This part centres a 150 mm rotary platter in its body and gives it a Morse 2 socket (17.780 at the mouth). Heights are from the platter's underside.

- Platter: 31 thick, bore 22, three M5 threads on a 23.5 radius. An oil way comes down at 22.5 radius.
- Worm wheel: also under the platter, with an 8 thick web and a 60 H6 bore that this part must centre.
- Body: bore 36, from 15 to 39 below. The M5 screw heads, 5 high, must clear the bearing's top.
- Retaining plate: runs against the body at 39 below, screwed to this part by four M4 on a 13 radius. Four M4 set screws in the plate, on the same radius and midway between those, press on this part's end and hold the plate 0.05 off the body.

Side load is 500 N at the work face; the platter's rim takes the downward load. Arbors go in and out daily. We make 1,000 a year.

A Morse 2 socket is twice as long as the platter is thick, and arbors would wear soft iron. So the socket, 62 mm long, runs through one turned part in 16MnCr5. It is case hardened to 58 HRC and ground.

The nose is 21.98 mm in the 22 mm bore and ends 0.5 mm below the work face, so work never rests on it. The flange is 8 mm thick, which leaves 2 mm between the screw heads and the bearing. Its 60.04 mm rim gives the wheel a light press fit, so wheel and platter share one centre.

The journal is 35.98 mm, for 0.02 mm of play. It ends 38.5 mm down, 0.5 mm short of the body's thrust face, which leaves the retaining plate room for adjustment. Its set screws press on this end and keep 0.05 mm between plate and body; without them the four M4 screws would clamp the platter fast. The end carries four M4 threads. Undercuts at both shoulders let the grinding wheel run out, and a 3 mm hole in the flange passes the oil.

CAD program (CadQuery, mm):

```python
"""Spindle. Its flange lies under the platter at z = 0, and centres the worm wheel by a light press fit."""

from math import radians, tan
import cadquery as cq

RELIEF_W = 2
RELIEF_DEPTH = 0.4
OILWAY_D = 3
PLATTER_H = 31
FACE_OILER_R = 22.5
MORSE_D, MORSE_TAPER, MORSE_L, SPINDLE_BORE = 17.78, 0.04995, 62, 15.5  # Morse taper 2, DIN 228
NOSE_D, SPINDLE_FLANGE_D, SPINDLE_FLANGE_T, SPINDLE_D, SPINDLE_L = 22, 60, 8, 36, 38.5
NOSE_L, SPINDLE_PLAY = PLATTER_H - 0.5, 0.02  # the nose ends under the work face
WHEEL_FIT = 0.04  # of the flange in the worm wheel, H6/n6
SPINDLE_SCREWS = (23.5, 3, 90)
RETAINER_SCREWS = (13, 4, 0)
TAP_DRILL = {2: 1.6, 3: 2.5, 4: 3.3, 5: 4.2, 6: 5, 8: 6.8, 10: 8.5}


def turned(points):
    """Revolves an outline of (radius, z) about Z."""
    return cq.Workplane("XZ").polyline(points).close().revolve(360, (0, 0, 0), (0, 1, 0))


def tapped(d, depth):
    """Blind threads; the tap drill goes half a diameter deeper."""
    drill_r, drill_depth = TAP_DRILL[d] / 2, depth + d / 2
    return turned([(0, -1), (d / 2, -1), (d / 2, depth), (drill_r, depth), (drill_r, drill_depth),
                   (0, drill_depth + drill_r / tan(radians(59)))])


nose, journal, flange = (NOSE_D - SPINDLE_PLAY) / 2, (SPINDLE_D - SPINDLE_PLAY) / 2, (SPINDLE_FLANGE_D + WHEEL_FIT) / 2
spindle = turned([
    (SPINDLE_BORE / 2, -SPINDLE_L),
    (journal - 1, -SPINDLE_L),
    (journal, 1 - SPINDLE_L),
    # an undercut at the shoulder
    (journal, -SPINDLE_FLANGE_T - RELIEF_W),
    (journal - RELIEF_DEPTH, -SPINDLE_FLANGE_T - RELIEF_W),
    (journal - RELIEF_DEPTH, -SPINDLE_FLANGE_T),
    (flange, -SPINDLE_FLANGE_T),
    (flange, 0),
    # an undercut at the shoulder
    (nose - RELIEF_DEPTH, 0),
    (nose - RELIEF_DEPTH, RELIEF_W),
    (nose, RELIEF_W),
    (nose, NOSE_L),
    (MORSE_D / 2 + 0.5, NOSE_L),
    ((MORSE_D - 0.5 * MORSE_TAPER) / 2, NOSE_L - 0.5),
    ((MORSE_D - MORSE_L * MORSE_TAPER) / 2, NOSE_L - MORSE_L),
    (SPINDLE_BORE / 2, NOSE_L - MORSE_L),
])

radius, count, start = SPINDLE_SCREWS
screw_holes = (
    cq.Workplane("XY")
    .polarArray(radius, start, 360, count)
    .circle(5.5 / 2)
    .extrude(-SPINDLE_FLANGE_T - 1)
)
oilway = cq.Workplane("XY").center(-FACE_OILER_R, 0).circle(OILWAY_D / 2).extrude(-SPINDLE_FLANGE_T - 1)

radius, count, start = RETAINER_SCREWS
thread = tapped(4, 8).val()
retainer_holes = (
    cq.Workplane("XY", origin=(0, 0, -SPINDLE_L))
    .polarArray(radius, start, 360, count)
    .eachpoint(lambda loc: thread.moved(loc), useLocalCoordinates=True)
)

result = spindle.cut(screw_holes).cut(oilway).cut(retainer_holes)
```
